Background: a ball joint must be fixed to the end of a hydraulic piston rod. Datum is the rod's end face, outward positive.

Requirements:
- Rod: 100 mm across, with a 54 mm counterbore 12 mm deep and six M10 threads on a 39 mm radius.
- Joint: flat base with six M12 screws on a 62 mm radius, entering from the joint's side and reaching 17 mm beyond the base, and two 12 mm dowels on the same radius. The ball's centre lies 62 mm beyond the base.
- A sensor bar with an M20×1.5 thread hangs on the axis into the hollow rod.
- Load: 59 kN along the rod, push and pull, with the strut up to 18° off the axis.
- Parked, the piece sits inside a collar of 206 mm bore, whose floor lies 2 mm behind the rod's end. Four M16 screw heads stand on that floor, 16 mm high, and leave a circle of 152 mm free between them. It may add up to 30 mm to the rod's length.
- Yearly need: 48.

The side force is 59 × tan 18° = 19 kN. With a 24 mm disc it acts 86 mm from the rod's end and makes 1.65 kN m. The worst M10 screw then sees 59/6 + 1,650/(3 × 39) = 24 kN. A grade 12.9 screw tightened to half its yield holds 32 kN, so the joint stays closed.

The flange is turned from 42CrMo4, 148 mm across, which leaves 2 mm to the screw heads in the collar, with a 10 mm pilot that centres it in the rod. The M10 heads are sunk 11 mm, below the face, so that the joint's base lies flat; 13 mm remains under them.

The M12 threads run through all 24 mm, of which the joint's screws fill 17: 1.4 diameters, enough in this steel. They alternate with the M10 holes every 30°, and the two dowel holes lie between them on the outer circle. The sensor bar's thread is cut blind from the pilot's side, which keeps the joint's face closed.

The part in build123d (millimetres):

```python
"""Rod flange."""

from functools import cache
from math import cos, radians, sin, tan
from typing import NamedTuple
from build123d import *

FLANGE_R, FLANGE_THICK, FLANGE_BOLT_R, FLANGE_PILOT_R, FLANGE_PILOT = 74, 24, 39, 27, 10
HOLDER_SIZE = 20
HOLDER_PITCH = 1.5
HOLDER_THREAD = 18
JOINT_BOLT_R = 62
JOINT_PIN_DEPTH = 15
PIN_D = 12
PIN_BOND = 0.02
PITCH = {4: 0.7, 5: 0.8, 6: 1, 8: 1.25, 10: 1.5, 12: 1.75, 16: 2, 20: 2.5, 24: 3}
Z = Vector(0, 0, 1)


def polar(r, angle):
    return r * cos(radians(angle)), r * sin(radians(angle))


def circle_of(r, count, start=0):
    return [polar(r, start + 360 * k / count) for k in range(count)]


def facing(at, way, x_dir=None):
    """The place of a piece whose own z points this way."""
    return Location(Plane(origin=at, z_dir=way, x_dir=x_dir))


class Bore(NamedTuple):
    """A drilled hole, with a thread (size, pitch, depth) and a flat recess (diameter, depth) if it has them."""

    at: tuple
    along: Vector
    d: float
    depth: float
    thread: tuple = None
    recess: tuple = None


def tapped(at, along, size, depth, pitch=None, drilled=None, recess=None):
    pitch = pitch or PITCH[size]
    return Bore(at, along, round(size - pitch + 0.01, 1), drilled or depth + 2.5 * pitch, (size, pitch, depth), recess)


def tapped_through(at, along, size, thick, pitch=None):
    return tapped(at, along, size, thick + 2 * (pitch or PITCH[size]) + 0.5, pitch)


@cache
def hole_shape(d, depth, thread, recess):
    steps = [step for step in (recess, thread and thread[::2], (d, depth)) if step]
    points, z = [(0, -0.5)], -0.5
    for across, deep in steps:
        points += [(across / 2, z), (across / 2, deep)]
        z = deep
    with BuildPart() as hole:
        revolve(outline([*dict.fromkeys(points), (0, depth + d / 2 / tan(radians(59)))], Plane.XZ))
    return hole.part


def drill(bores):
    add([hole_shape(*b[2:]).moved(facing(b.at, b.along)) for b in bores], mode=Mode.SUBTRACT)


class Arc(NamedTuple):
    """The end of an arc in a profile; a positive radius turns left."""

    r: float
    z: float
    radius: float


class Round(NamedTuple):
    """A turned piece: corners (r, z) or (r, z, chamfer) outside and inside, both with z rising; grooves (from, to, r)."""

    outside: list
    inside: list = ()
    grooves: list = ()
    inner_grooves: list = ()


def chamfered(part):
    """The outside and the inside of a turned piece, with the chamfers worked in."""
    inside = part.inside or [(0, part.outside[0][1]), (0, part.outside[-1][1])]
    loop, corners = [*part.outside, *inside[::-1]], []
    for k, p in enumerate(loop):
        if isinstance(p, Arc) or len(p) == 2:
            corners.append([p])
        else:
            ways = [(Vector(*q[:2]) - Vector(*p[:2])).normalized() * p[2] for q in (loop[k - 1], loop[(k + 1) % len(loop)])]
            corners.append([(p[0] + way.X, p[1] + way.Y) for way in ways])
    count = len(part.outside)
    return sum(corners[:count], []), sum(corners[count:], [])[::-1]


def outline(points, plane=Plane.XY, rounds=()):
    """A closed sketch through points; rounds lists (corner, radius)."""
    with BuildSketch() as sketch:
        with BuildLine():
            Polyline(*points, close=True)
        make_face()
        for corner, radius in rounds:
            fillet(sketch.vertices().sort_by_distance(corner)[0], radius)
    return plane * sketch.sketch


def section(part):
    """Half the section of a turned piece, to be revolved about z."""
    outside, inside = chamfered(part)
    with BuildSketch(Plane.XZ) as sketch:
        with BuildLine():
            for side in (outside, inside):
                for a, b in zip(side, side[1:]):
                    RadiusArc(a[:2], b[:2], -b.radius) if isinstance(b, Arc) else Line(a[:2], b[:2])
            Line(outside[0][:2], inside[0][:2])
            Line(outside[-1][:2], inside[-1][:2])
        make_face()
        for grooves, way in ((part.grooves, Align.MIN), (part.inner_grooves, Align.MAX)):
            for low, high, r in grooves:
                with Locations((r, low)):
                    Rectangle(12, high - low, align=(way, Align.MIN), mode=Mode.SUBTRACT)
    return sketch.sketch


FLANGE_BOLTS = circle_of(FLANGE_BOLT_R, 6, 30)
JOINT_BOLTS = circle_of(JOINT_BOLT_R, 6)
JOINT_PINS = circle_of(JOINT_BOLT_R, 2, 30)
ROD_FLANGE = Round([(FLANGE_PILOT_R - 0.02, -FLANGE_PILOT, 1), (FLANGE_PILOT_R - 0.02, 0), (FLANGE_R, 0, 1), (FLANGE_R, FLANGE_THICK, 1)])
FLANGE_HOLES = [Bore((*p, FLANGE_THICK), -Z, 11, FLANGE_THICK + 1, recess=(17.5, 11)) for p in FLANGE_BOLTS]
HOLDER_HOLE = tapped((0, 0, -FLANGE_PILOT), Z, HOLDER_SIZE, HOLDER_THREAD + 2.5, HOLDER_PITCH)
FLANGE_THREADS = [tapped_through((*p, FLANGE_THICK), -Z, 12, FLANGE_THICK) for p in JOINT_BOLTS]
FLANGE_PIN_HOLES = [Bore((*p, FLANGE_THICK), -Z, PIN_D + PIN_BOND, JOINT_PIN_DEPTH + 2) for p in JOINT_PINS]

with BuildPart() as flange:
    revolve(section(ROD_FLANGE))
    drill([*FLANGE_HOLES, *FLANGE_THREADS, *FLANGE_PIN_HOLES, HOLDER_HOLE])

result = flange.part
```
